Design the side plate that holds one end of a winch spool's shaft, on the side where the motor couples. The datum is the shaft's axis, 48 mm above the base plate, in the face of the block that the cheek is fixed to.

The block is 50 mm wide and 21 mm high and stands on the same base plate. 10.5 mm above the plate it has M4 threads 6 mm either side of centre, and 3 mm dowels 13 mm either side, standing out 5 mm.

The bearing is a 608 (8 x 22 x 7). The shaft's shoulder puts its inner face 0.15 mm on the block's side of the datum, and the cheek must stop it going outward with 0.05 mm of float. It carries up to 93 N from the cord, across the shaft. A 20 mm coupling turns on the shaft from 9 mm outside the datum. The cheek must come off by hand for service. Three a year.

The coupling leaves 9 mm, so the cheek is milled from aluminium plate to 8 mm and clears it by 1 mm. It is 50 mm wide like the block and 61.8 mm high, leaving 3 mm of metal over the bearing. Its foot ends 0.2 mm above the base plate, because the dowels already set the cheek's height with only 0.02 mm of play: a foot drawn to touch the plate, and made longer than that play allows, keeps the cheek off its dowels or lifts the block.

The bearing's seat is bored from the inner face to 22.01 mm, a fit that slides off by hand. Its depth is 7 - 0.15 + 0.05 = 6.9 mm. The 1.1 mm lip left behind it has a 19 mm hole, so it stops the outer ring only and lets the shaft through.

The dowels fix where the axis lies, and the screws only clamp. One dowel has a round 3.02 mm hole. The other has a slot 1 mm longer that points at the first, so a small error in their spacing can't jam the cheek. Two countersunk M4 screws keep the outer face flat beside the turning coupling.

The part in OpenSCAD (millimetres):

```openscad
// Motor cheek. The origin is the brief's datum; y is up, and z runs along the shaft, away from the block.

$fn = 96;
eps = 0.01;

LEAD_IN = 0.3;
CLEAR_M4 = 4.5;
SLIP = 0.02;
SUNK_HEAD = 2.24;  // ISO 10642 head over thread diameter
PEDESTAL_T = 4;  // takes one diameter of M4 thread
OUTPUT_OFFSET = 10;
MOTOR_Z = 42;
SHAFT_Z = MOTOR_Z + OUTPUT_OFFSET;
DOWEL_SLOT = 1;  // of each pair of dowels, one locates in a round hole and the other clocks in a slot that is so much longer, along their line
CHEEK_W = 50;
CHEEK_H = 61.8;
CHEEK_T = 8;
CHEEK_LIP = 19;
CHEEK_GAP = 0.2;  // between foot and base plate: the dowels alone set the cheek's height
BLOCK_W = 22;
BLOCK_H = 21;
CHEEK_SCREW_Y = 6;
DOWEL_Y = 13;
DOWEL_D = 3;
SPOOL_BEARING = [8, 22, 7];  // 608
CHEEK_SEAT = SPOOL_BEARING[1] + 0.01;
SHOULDER_X = BLOCK_W / 2 - 0.15;
END_FLOAT = 0.05;  // between each bearing and its cheek's lip; a 608 may be up to 0.12 narrow (ISO 492), which adds to it
CHEEK_SEAT_DEPTH = SHOULDER_X + SPOOL_BEARING[2] + END_FLOAT - BLOCK_W / 2;
SLIP_DOWEL_HOLE = DOWEL_D + SLIP;
SIDES = [-1, 1];
BLOCK_MID = PEDESTAL_T + BLOCK_H / 2 - SHAFT_Z;
CHEEK_SCREWS = [for (s = SIDES) [s * CHEEK_SCREW_Y, BLOCK_MID]];
CHEEK_DOWELS = [for (s = SIDES) [s * DOWEL_Y, BLOCK_MID]];


// The chamfer round a hole of diameter d, in the face at z = 0.
module lead_in(d) {
    translate([0, 0, -eps])
        cylinder(h = LEAD_IN + 2 * eps, r1 = d / 2 + LEAD_IN + eps, r2 = d / 2 - eps);
}

module through(d) {
    translate([0, 0, -eps])
        cylinder(h = CHEEK_T + 2 * eps, d = d);
}

// Stretches a round cutter along x.
module slot(length) {
    hull()
        for (s = SIDES)
            translate([s * length / 2, 0, 0])
                children();
}

// A round hole for the first dowel, and a slot that points at it for the second.
module dowel_pair(places) {
    translate(places[0]) {
        through(SLIP_DOWEL_HOLE);
        lead_in(SLIP_DOWEL_HOLE);
    }
    translate(places[1]) {
        slot(DOWEL_SLOT) through(SLIP_DOWEL_HOLE);
        slot(DOWEL_SLOT) lead_in(SLIP_DOWEL_HOLE);
    }
}

// Seat of a 608 bearing against a lip.
module bearing_seat() {
    through(CHEEK_LIP);
    translate([0, 0, -eps])
        cylinder(h = CHEEK_SEAT_DEPTH + eps, d = CHEEK_SEAT);
    lead_in(CHEEK_SEAT);
}

// Clearance hole with a 90 degree countersink in the outer face.
module screw_hole() {
    head_r = SUNK_HEAD * 4 / 2;
    through(CLEAR_M4);
    translate([0, 0, CHEEK_T - head_r])
        cylinder(h = head_r + eps, r1 = 0, r2 = head_r + eps);
}

difference() {
    translate([-CHEEK_W / 2, PEDESTAL_T + CHEEK_GAP - SHAFT_Z, 0])
        cube([CHEEK_W, CHEEK_H, CHEEK_T]);
    dowel_pair(CHEEK_DOWELS);
    bearing_seat();
    for (place = CHEEK_SCREWS)
        translate(place)
            screw_hole();
}
```
